- Gives a rotary shaft seal its running surface, and passes a lock nut's clamping force to a taper roller bearing at the foot of a ball screw.
- Datum: the outer face of the bearing's inner ring, counting away from the bearing.
- Shaft: 40 mm journal, with an M40 × 1.5 thread from 13.5 to 27.5 mm.
- Lock nut: 11 mm thick; all of it must sit on that thread.
- Seal: for a 50 mm shaft; its lip touches between about 7 and 11 mm.
- Speed: up to 2400 rpm.
- Axial load: up to 45 kN when the actuator pulls, besides the bearing preload.
- Grease on one side, belt dust on the other.
- Yearly need: 72.

At 2400 rpm the seal lip runs at 6.3 m/s on a 50 mm surface, with dust on one side. That calls for a hard, ground track, so the sleeve is turned from 16MnCr5, case-hardened and ground. If it wears, it is replaced and the ball screw stays.

The thread sets the length. Below 13.5 mm the nut would run out of thread before it clamped; above 16.5 mm it would hang off the end. At 14 mm the sleeve reaches 0.5 mm past the start of the thread, and the nut sits wholly on it.

The bore is 40.05 mm, an easy slide onto the journal. Outside, 1 mm chamfers lead the sleeve into the seal lip. They leave end faces from 41.05 to 48 mm, or 486 mm², so a 45 kN pull presses the nut's end with 93 MPa. The bearing's end has less to bear on: the inner ring of this 30308 is rounded by at least 2 mm at its bore, so it touches only from 44 mm outward. That is 289 mm² and 156 MPa. Even a 3 mm corner would leave 148 mm² and 305 MPa, which the hardened face bears.

CAD program (CadQuery, mm):

```python
"""Seal sleeve."""

import cadquery as cq


def half_section(outside, inside=()):
    """The sketch that is revolved: outside and inside are (diameter, z), both from the bottom up."""
    inside = inside or [(0, outside[0][1]), (0, outside[-1][1])]
    points = [(d / 2, z) for d, z in [*outside, *reversed(inside)]]
    return cq.Workplane("XZ").polyline(points).close()


def shaft(d, low, high, edge=0.5):
    return [(d - 2 * edge, low), (d, low + edge), (d, high - edge), (d - 2 * edge, high)]


def bore(d, low, high, edge=0.5):
    return [(d + 2 * edge, low), (d, low + edge), (d, high - edge), (d + 2 * edge, high)]


SCREW_D = 50
JOURNAL_D = 40
SLEEVE_L = 14
SLEEVE = (shaft(SCREW_D, 0, SLEEVE_L, 1), bore(JOURNAL_D + 0.05, 0, SLEEVE_L))

result = half_section(*SLEEVE).revolve(360, (0, 0, 0), (0, 1, 0))
```
